At the front of the noodle cutter the rollers are exposed. I need a guard that covers the front roller, leads the dough sheet to the nip and keeps fingers out.

Use the front roller's axis as datum, y to the rear and z up. The roller is 18 mm across and the nip is at y = 8.5. The guard on the other side of the feed slot starts at (12, 10.5). A tie tube 8 mm across runs at (-12.5, -8.5), and a comb under the roller comes forward to y = -7.2, between z = -16 and -8.

The two side plates are 150 mm apart inside, 1.2 mm thick, and may be pierced. Stay inside their front edge, which runs from (-28, -17) to (-8, 18), and below z = 18.

Loads are a hand steadying the head and the weight of a dough sheet. It touches food and gets brushed. 100,000 a year.

One folded strip can do all three jobs. It is 0.5 mm 430 stainless steel, formed in a progressive die, brushed to take the sharpness off its edges and chrome flashed.

The front face slopes parallel to the plates' edge, roughly, and passes the roller with about 5 mm to spare. At the top it folds over and slopes down to the rear as a chute. The chute ends 2.4 mm from the roller and leaves a feed slot 6.8 mm wide, enough for a sheet but too narrow for a cook's finger. At the bottom the strip turns back under the tie tube, 0.9 mm below it, and stops short of the comb. These folds also stiffen the thin sheet over its 149.6 mm length.

Two 4 mm tabs at each end, one on the bottom flat and one on the chute, locate it in the plates without screws. Their tapered noses help the second plate on.

CAD program (CadQuery, mm):

```python
"""Front guard.

X runs to the rear, Y up and Z along the rollers, with Z = 0 midway between the side plates.
The front roller's axis, the brief's datum, is at X = -102, Y = 126.
"""

from math import atan2, cos, degrees, radians, sin
import cadquery as cq


def polar(r, angle, about=(0, 0)):
    return about[0] + r * cos(radians(angle)), about[1] + r * sin(radians(angle))


HALF = 75
PLATE_T = 1.2
SPAN, TAB_NOSE, TAB_TAPER = HALF - 0.2, 1.5, 0.8  # a tapered nose leads each tab into its slot
TAB_END = HALF + PLATE_T + TAB_NOSE
FRONT_GUARD = ([(-112, 112.3), (-122, 112.3), (-124.5, 115.5), (-108.5, 143.5), (-97, 136.5)], 0.5, 1.5, [(0, 5, 4), (3, 10, 4)])


def heading(start, end):
    return degrees(atan2(end[1] - start[1], end[0] - start[0]))


def beside(line, d):
    """The line moved d to its left, with mitred corners."""
    angles = [heading(p, q) for p, q in zip(line, line[1:])]
    return [
        polar(d / cos(radians((b - a) / 2)), (a + b) / 2 + 90, p)
        for p, a, b in zip(line, angles[:1] + angles, angles + angles[-1:])
    ]


def band(line, t, r):
    """A bent strip, its line turning clockwise."""
    outer, inner = beside(line, t / 2), beside(line, -t / 2)
    body = (
        cq.Workplane("XY", origin=(0, 0, -SPAN))
        .polyline(outer + inner[::-1])
        .close()
        .extrude(2 * SPAN)
    )
    # inner bends first, so that the outer ones do not cut through the strip
    for side, radius in ((inner, r), (outer, r + t)):
        for x, y in side[1:-1]:
            body = body.edges(cq.selectors.NearestToPointSelector((x, y, 0))).fillet(radius)
    return body


def tab_places(line, tabs):
    """Each tab's plane, X along its flat, and its width."""
    for flat, along, width in tabs:
        start, end = line[flat:flat + 2]
        angle = heading(start, end)
        yield cq.Plane(
            origin=(*polar(along, angle, start), 0),
            xDir=(*polar(1, angle), 0),
            normal=(*polar(1, angle - 90), 0),
        ), width


def tab_outline(width):
    half, shoulder = width / 2, TAB_END - TAB_NOSE
    side = [(half - TAB_TAPER, -TAB_END), (half, -shoulder), (half, shoulder), (half - TAB_TAPER, TAB_END)]
    return side + [(-u, -v) for u, v in side]


line, t, r, tabs = FRONT_GUARD

part = band(line, t, r)
for place, width in tab_places(line, tabs):
    tab = (
        cq.Workplane(place)
        .workplane(offset=-t / 2)
        .polyline(tab_outline(width))
        .close()
        .extrude(t)
    )
    part = part.union(tab)

result = part
```
